When the stern unit of a model submarine slides into place, a steering pushrod must enter its yoke unseen and then be locked.

- Datum: the front face of the yoke's brass web, on the rod's axis.
- The web is 1.5 mm thick with a 3.1 mm hole. The joint to it is permanent.
- The rod is 2 mm brass. Its end should stand about 4 mm from the face, adjustable by 2 mm either way, and may arrive up to 2 mm off line.
- The lock is worked from above with a hexagon key.
- A frame lies 5 mm below the rod's axis.
- Force along the rod: 5 N in use, 20 N at most, both ways.
- Chlorinated water; 60 a year.

The rod arrives blind, so the mouth matters most. A 90 degree funnel opens from the 2.1 mm bore to 6.1 mm and catches a 2 mm rod that is 2 mm off line.

That funnel sets the body at 8 mm across, which leaves 1 mm above the frame below. The body is 13 mm long. Its bore goes 11 mm deep and so ends 2 mm from the web, which allows the rod to go 2 mm deeper than nominal.

An M3 set screw, 8 mm from the web, clamps the rod from above. It still bears on the rod when this is drawn back 2 mm.

At the other end a 3 mm spigot, 1.5 mm long, fills the web's hole and is soldered. Free-cutting brass suits turning, tapping and solder alike, and matches the brass yoke and rod.

The part in build123d (millimetres):

```python
"""Rod coupler. z = 0 is the front face of the yoke's web; z runs along the rod toward the funnel, and y is up."""

from build123d import *

ROD_D = 2  # the pushrod
YOKE_T = 1.5
COUPLER, COUPLER_LEAD = (8, 13, 3), 2  # diameter, length, spigot; the funnel that finds the pushrod
BASE = (Align.CENTER, Align.CENTER, Align.MIN)
X = Vector(1, 0, 0)
Y = Vector(0, 1, 0)


def facing(origin, z_dir, x_dir=None):
    """A place at origin with the piece's z along z_dir."""
    return Plane(origin, x_dir=x_dir or (Y if abs(z_dir.X) > 0.9 else X), z_dir=z_dir).location


def turned(profile):
    """A piece revolved about z from (radius, z) points."""
    with BuildPart() as piece:
        with BuildSketch(Plane.XZ):
            Polygon(*profile, align=None)
        revolve(axis=Axis.Z)
    return piece.part


COUPLER_BORE, COUPLER_SCREW = (ROD_D + 0.1, 11), 8
COUPLER_PROFILE = [(0, -YOKE_T), (COUPLER[2] / 2, -YOKE_T), (COUPLER[2] / 2, 0), (COUPLER[0] / 2, 0), (COUPLER[0] / 2, COUPLER[1] - 0.5), (COUPLER[0] / 2 - 0.5, COUPLER[1]), (0, COUPLER[1])]

with BuildPart() as coupler:
    add(turned(COUPLER_PROFILE))
    with Locations((0, 0, COUPLER[1])):
        CounterSinkHole(COUPLER_BORE[0] / 2, COUPLER_BORE[0] / 2 + COUPLER_LEAD, COUPLER_BORE[1], 90)
    with Locations(facing((0, 0, COUPLER_SCREW), Y)):
        Cylinder(1.5, COUPLER[0], align=BASE, mode=Mode.SUBTRACT)  # M3 set screw

result = coupler.part
```
